Anchor a screened cable in the side of an encoder's cover, so that a 25 N pull, a push or a twist never reaches the plug inside. The same part must join the cable's braided screen to the cover electrically.

Datum: the cover's outer surface on the cable's axis, heights outward. The cover is an aluminium cylinder, 50 mm outside, with a 1.2 mm wall that is bare inside. Its hole is 8.1 mm in diameter with one flat, 3.55 mm from the axis. The jacket is 5.4 mm in diameter; with the braid folded back over it, it measures at most 5.8 mm.

A rubber boot of 11.5 mm diameter will be pushed on from outside and needs something to hold on to. You have 8 mm of height outside and 8 mm of depth inside. Dry air, 0 to 60 °C; 4,000 pieces a year.

One squeeze can grip the jacket and contact the braid together, so this is a crimped tube. Soft C260 brass deforms without cracking; it is turned from bar and tinned for a lasting contact.

The bore is 5.9 mm, which lets the folded braid in. Outside the cover, where the tool can reach, a barrel of 6.9 mm with a 0.5 mm wall is pressed to a 5.1 mm bore over 3.6 mm of length. Its end stays flared so that it doesn't cut the jacket.

The shank is M8 x 0.75 with a flat at 3.5 mm, which keys it in the hole. A 9 mm shoulder stops it outside and a thin nut pulls it up from inside. Because the wall curves, a 10 mm nut seats 1.7 mm below the datum; with 2 mm of nut, a 5 mm shank is enough.

Above the shoulder a 9.8 mm head, 0.8 mm high, gives the boot an edge to snap behind.

CAD program (FreeCAD, mm):

```python
"""Crimp sleeve. z = 0 is the outside of the cover."""

import FreeCAD as App
import Part
from FreeCAD import Vector

LEAD_IN = 0.5  # chamfer on ends that enter a bore
M8 = (8, 0.75)
SLEEVE_FLAT = 3.5  # from the cable's axis
SLEEVE_BORE, SHANK_L = 5.9, 5
SHOULDER_D, SHOULDER_H, BARB_D, BARB_H = 9, 0.7, 9.8, 1.5  # heights are above the cover
BARREL_D, BARREL_H = 6.9, 6.5
CRIMP_D, CRIMP_BORE, CRIMP_RAMP, CRIMP_BELL = 6.2, 5.1, 0.7, 0.4


def half_section(*corners):
    """The outline of a round piece, from (diameter, z) corners."""
    points = [Vector(d / 2, 0, z) for d, z in corners]
    return Part.Face(Part.makePolygon(points + points[:1]))


crimped = True

barrel = [(BARREL_D, BARREL_H), (SLEEVE_BORE, BARREL_H)]
if crimped:
    low, high = BARB_H + CRIMP_RAMP, BARREL_H - CRIMP_RAMP
    barrel = [(CRIMP_D, low), (CRIMP_D, high), (CRIMP_D + CRIMP_BELL, BARREL_H), (CRIMP_BORE + CRIMP_BELL, BARREL_H),
              (CRIMP_BORE, high), (CRIMP_BORE, low), (SLEEVE_BORE, BARB_H)]
sleeve = half_section(
    (SLEEVE_BORE, -SHANK_L), (M8[0] - 2 * LEAD_IN, -SHANK_L), (M8[0], -SHANK_L + LEAD_IN), (M8[0], 0),
    (SHOULDER_D, 0), (SHOULDER_D, SHOULDER_H), (BARB_D, SHOULDER_H), (BARB_D, BARB_H), (BARREL_D, BARB_H),
    *barrel).revolve(Vector(0, 0, 0), Vector(0, 0, 1), 360)
flat = Part.makeBox(M8[0], M8[0], SHANK_L, Vector(SLEEVE_FLAT, -M8[0] / 2, -SHANK_L))  # a box that cuts a flat
sleeve = sleeve.cut(flat)

result = sleeve
Part.show(result)
```
